This link of a robot arm holds two drive modules whose parallel axes are 240 mm apart, both entering from the same side. Take the elbow module's seat face as z = 0. That module is 60 mm in diameter and 65 mm long, with eight M3 radial threads at z = 5.5. The wrist module seats at z = 20.5, is 50 mm in diameter and 61 mm long, and has eight M2.5 radial threads 5.5 mm behind its seat. Threads are 45° apart, but the one facing the other module is turned 22.5° at the elbow and 13° at the wrist, anticlockwise from the far side. Rubber bands, 71 × 14 and 59 × 13 mm, cover the screws. A 2 mm plate closes the far side at z = 69.5 and a cover seats at z = 75, falling toward the elbow on a 185 mm radius from 50 mm off its axis; its catches lie 65, 135 and 205 mm from that axis. A harness runs between the modules. Peak loads are 60 N m bending in the arm's plane, 96 N m sideways and 67 N m twist; 1,500 are made yearly in a splash-prone workshop.

Twist decides the section. An open trough with 3 mm walls would see about 67,000 × 3 / 1,040 = 190 MPa, so the closing plate has to work as the fourth wall of a box. Ten bosses along the side walls take its M3 screws. Their threads begin 3 mm down, so each screw stretches over 5 mm with the plate and keeps its preload.

At 1,500 a year a gravity die casting in A356 suits. The trough opens toward the cover with 1° of draft, so it draws without a sand core. Both module bores are machined in one set-up, which keeps the axes parallel.

Each barrel has a collar inside that gives its module 13 mm of bore. The elbow barrel flows into the beam through a 29 mm blend, where bending is greatest. Two ribs stiffen the floor and carry the harness clips. Milled pockets take the cover's catches, and the long outer edges are rounded to 13.5 mm for people nearby.

CAD program (CadQuery, mm):

```python
"""Forearm. The elbow's axis is x = 0, y = 0; its module's seat face, the brief's z = 0, lies at z = -41.5 here."""

import math
import cadquery as cq

FORE_LENGTH = 240
J3_X = 41.5
J4_X = 21
PITCH = {2: 0.4, 2.5: 0.45, 3: 0.5, 4: 0.7, 5: 0.8}
CLEARANCE = {2: 2.4, 2.5: 2.9, 3: 3.4, 4: 4.5, 5: 5.5, 6: 6.6}
SUNK_HEAD = {2: 4.48, 2.5: 5.6, 3: 6.72}  # ISO 10642
LEAD_IN = 0.4


class Module:
    """Its origin is the face of the link that holds it; its output lies at -z, its drive board at +z."""

    def __init__(self, d, side_screw, side_shift):
        self.d = d  # housing
        self.side_screw = side_screw  # radial, under the band
        self.side_shift = side_shift  # one of them stands out of step, so that the module goes into its link one way only


SMALL = Module(50, 2.5, 13)
MEDIUM = Module(60, 3, 22.5)
SIDE_SCREWS, SIDE_Z, SIDE_SUNK = 8, 5.5, 0.2  # radial screws
SEAT_DEPTH = 12
WALL = 3
DRAFT = 1  # on beams, barrels and caps
MEDIUM_BARREL = 71
SMALL_BARREL = 59
TICK_WIDTH, TICK_LENGTH, TICK_DEPTH = 1, 3, 0.3  # joint zero


class Band:
    def __init__(self, d, seat, width):
        self.d = d
        self.seat = seat
        self.width = width


MEDIUM_BAND = Band(MEDIUM_BARREL, 68.5, 14)
SMALL_BAND = Band(SMALL_BARREL, 55, 13)


class Beam:
    """A link along x, from one joint's axis to the next; z runs from the barrels toward the cover."""

    def __init__(self, length, radii, ends, blends, face, edge, seam, seam_bend, way, catches, ribs, screw, screws):
        self.length = length
        self.radii = radii  # of the two barrels, at the seam
        self.ends = ends  # their faces
        self.blends = blends  # barrel to beam
        self.face = face  # inner face
        self.edge = edge  # its rounded edges
        self.seam = seam
        self.seam_bend = seam_bend  # from here the seam falls toward the elbow
        self.way = way  # which way the elbow lies
        self.catches = catches
        self.ribs = ribs
        self.screw = screw  # of the plate that closes the trough,
        self.screws = screws  # and the first one's place, their pitch and their number a side


FORE = Beam(FORE_LENGTH, (36.5, 30.2), (-J3_X, -J4_X), (29, 8), 3.5, 13.5, 33.5, 50, -1, (65, 135, 205), (100, 165), 3, (50, 33, 5))
BEAM_WAIST = 0.15
BEND_R = 185
RIB_T, RIB_HEIGHT, ROOM_BLEND = 3, 12, 23
DECK_T = 2
DECK_UNDER = 5.5
DECK_SCREW_LENGTH = 12
DECK_RELIEF = 3  # the bosses' threads begin this far down, so that the plate's screws stretch over more than their diameter
CATCH_LENGTH = 15
CATCH_BARB, CATCH_NOSE, CATCH_RAMP = 0.8, 2.6, 75  # the seal can't cam so steep a ramp back; a lever in the cover's notch does
POCKET_D, POCKET_WIDTH, POCKET_DEPTH, POCKET_RUN = 16, 3, 1.2, 6  # for the catches


def tan(degrees):
    return math.tan(math.radians(degrees))


def turned(section):
    """A half section of (r, z) corners, turned about z."""
    return cq.Workplane("XZ").polyline(section).close().revolve(360, (0, 0, 0), (0, 1, 0))


def placed(places, part):
    return cq.Compound.makeCompound([part.val().moved(place) for place in places])


def side_mouths(m, d):
    """The one on the link's side is out of step, so that drill and driver pass the link's other barrel."""
    turns = [180 + m.side_shift] + [180 + k * 360 / SIDE_SCREWS for k in range(1, SIDE_SCREWS)]
    return [cq.Location((0, 0, 0), (0, 0, 1), turn) * cq.Location((d / 2, 0, SIDE_Z), (0, 1, 0), 90) for turn in turns]


def seat_cut(m, band, depth=SEAT_DEPTH + 2):
    """What is machined off a barrel that holds a module: its bore, its face and the band's seat."""
    bore, seat, outside = m.d / 2, band.seat / 2, band.d / 2 + 3
    return turned([
        (0, -3), (outside, -3), (outside, band.width), (seat, band.width),
        (seat, 0.3), (seat - 0.3, 0),
        (bore + LEAD_IN, 0), (bore, LEAD_IN),
        (bore, depth), (0, depth),
    ])


def side_hole(m, band):
    """A countersunk hole through the seat's wall; its mouth is at z = 0."""
    r, sink = CLEARANCE[m.side_screw] / 2, SUNK_HEAD[m.side_screw] / 2 + SIDE_SUNK
    bottom = -(band.seat - m.d) / 2 - 0.31
    return turned([(0, 0.3), (sink + 0.3, 0.3), (r, r - sink), (r, bottom), (0, bottom)])


def tick(band, run=0.2):
    """Zero mark on the +y side of a barrel, from the band on."""
    return (
        cq.Workplane("XY")
        .box(TICK_WIDTH, 2, TICK_LENGTH + run, centered=(True, False, False))
        .translate((0, band.d / 2 - TICK_DEPTH, band.width - run))
    )


def ramp_z(x):
    """Of a barb's back."""
    return CATCH_NOSE - CATCH_LENGTH + (CATCH_BARB - x) / tan(CATCH_RAMP)


def pocket():
    """Where the barb lies: the track of a disc cutter."""
    return (
        cq.Workplane("XY", origin=(0, 0, ramp_z(0)))
        .center(POCKET_DEPTH - POCKET_D / 2, 0)
        .slot2D(POCKET_RUN + POCKET_D, POCKET_D, 90)
        .extrude(-POCKET_WIDTH)
    )


FORE_SEATS = cq.Location((0, 0, -J3_X), (0, 0, 1), 180), cq.Location((FORE_LENGTH, 0, -J4_X))


def half_width(b, x, z):
    return b.radii[0] + (b.radii[1] - b.radii[0]) * x / b.length + (z - b.seam) * tan(DRAFT)


def beam_body(b, wall=0.0, past=0.0):
    """A beam with rounded edges that blends into a barrel at each end; with wall, the room inside it. It runs on past the seam."""
    top, face = b.seam + 20 + wall, b.face + wall
    sections = []
    for z in (face, top):
        near, far = (half_width(b, x, z) - wall - BEAM_WAIST for x in (0, b.length))
        sections.append(cq.Wire.makePolygon([(0, -near, z), (b.length, -far, z), (b.length, far, z), (0, near, z)], close=True))
    body = cq.Workplane(obj=cq.Solid.makeLoft(sections))
    body = body.edges("<Z").filter(lambda e: e.Length() > b.length / 2).fillet(b.edge - wall)

    for x, end in zip((0, b.length), b.ends):
        barrel = cq.Solid.makeCone(half_width(b, x, end - past) - wall, half_width(b, x, top) - wall, top - end + past)
        body = body.union(barrel.moved(cq.Location((x, 0, end - past), (0, 0, 1), 0 if x else 180)))

    for x, blend in zip((0, b.length), b.blends):
        r = half_width(b, x, face) - wall

        def in_crease(e):
            p = e.positionAt(0.5)
            between = face - 0.01 < p.z < top - 0.01 and 0 < p.x < b.length and abs(p.x - x) > 1
            return between and abs(math.hypot(p.x - x, p.y) - r) < 1.5

        body = body.edges().filter(in_crease).fillet(min(blend + wall, ROOM_BLEND) if wall else blend)
    return body


def above_seam(b):
    """All that lies above a face which is level at the seam and, from its bend on, falls toward the elbow."""
    turn = math.radians(55)
    end = (b.seam_bend + b.way * BEND_R * math.sin(turn), b.seam - BEND_R + BEND_R * math.cos(turn))
    back = b.seam_bend - b.way * 330
    return (
        cq.Workplane("XZ")
        .moveTo(back, b.seam)
        .lineTo(b.seam_bend, b.seam)
        .tangentArcPoint(end, relative=False)
        .lineTo(end[0], b.seam + 80)
        .lineTo(back, b.seam + 80)
        .close()
        .extrude(110, both=True)
    )


def wall_y(b, x, z):
    """The inside of a beam's side wall."""
    return half_width(b, x, z) - BEAM_WAIST - WALL


def beam_catches(b):
    taper = math.degrees(math.atan((b.radii[0] - b.radii[1]) / b.length))
    z = b.seam + ramp_z(0)
    return [cq.Location((x, side * wall_y(b, x, z), b.seam), (0, 0, 1), side * (90 - taper)) for side in (1, -1) for x in b.catches]


def beam_ribs(b):
    height = RIB_HEIGHT + WALL
    section = (
        cq.Sketch()
        .push([(x, b.face + height / 2) for x in b.ribs])
        .trapezoid(RIB_T + 2 * height * tan(2), height, 88)
    )
    return cq.Workplane("XZ").placeSketch(section).extrude(b.radii[0], both=True)


def deck_mouths(b):
    first, pitch, count = b.screws
    z = b.seam - DECK_UNDER
    places = [first + k * pitch for k in range(count)]
    return [(x, side * (wall_y(b, x, z) - b.screw - 1.4), z) for side in (1, -1) for x in places]


def deck_hole(b):
    """A tapped hole below a clearance hole; its mouth is at z = 0."""
    mouth, thread, core = CLEARANCE[b.screw] / 2, b.screw / 2, (b.screw - PITCH[b.screw]) / 2
    thread_end = -(DECK_SCREW_LENGTH - DECK_T + 1)
    core_end = thread_end - 3 * PITCH[b.screw]
    return turned([
        (0, 0.3), (mouth, 0.3), (mouth, -DECK_RELIEF),
        (thread, -DECK_RELIEF - (mouth - thread) / tan(59)), (thread, thread_end),
        (core, thread_end), (core, core_end), (0, core_end - core / tan(59)),
    ])


def deck_bosses(b):
    """Stand against the side walls, and carry the closing plate."""
    height = b.seam - DECK_UNDER - b.face
    width = 2 * b.screw + 0.4 + 2 * height * tan(1.5)  # at the foot
    return (
        cq.Workplane("XY", origin=(0, 0, b.face))
        .pushPoints([(x, y + math.copysign(b.screw, y)) for x, y, z in deck_mouths(b)])
        .slot2D(2 * b.screw + width, width, 90)
        .extrude(height, taper=1.5)
    )


def seat_collar(m):
    """What stands inside a barrel for the module's bore."""
    return turned([(m.d / 2, -8), (m.d, -8), (m.d, SEAT_DEPTH + 1), (m.d / 2, SEAT_DEPTH + 1)])


def fore_room():
    room = beam_body(FORE, WALL, 4).cut(beam_ribs(FORE)).cut(deck_bosses(FORE))
    for at, m in zip(FORE_SEATS, (MEDIUM, SMALL)):
        room = room.cut(placed([at], seat_collar(m)))
    return room


arm = beam_body(FORE).cut(above_seam(FORE)).cut(fore_room())
for at, m, band in zip(FORE_SEATS, (MEDIUM, SMALL), (MEDIUM_BAND, SMALL_BAND)):
    arm = (
        arm.cut(placed([at], seat_cut(m, band)))
        .cut(placed([at * mouth for mouth in side_mouths(m, band.seat)], side_hole(m, band)))
        .cut(placed([at], tick(band)))
    )
arm = arm.cut(placed([cq.Location(mouth) for mouth in deck_mouths(FORE)], deck_hole(FORE)))
arm = arm.cut(placed(beam_catches(FORE), pocket()))

result = arm
```
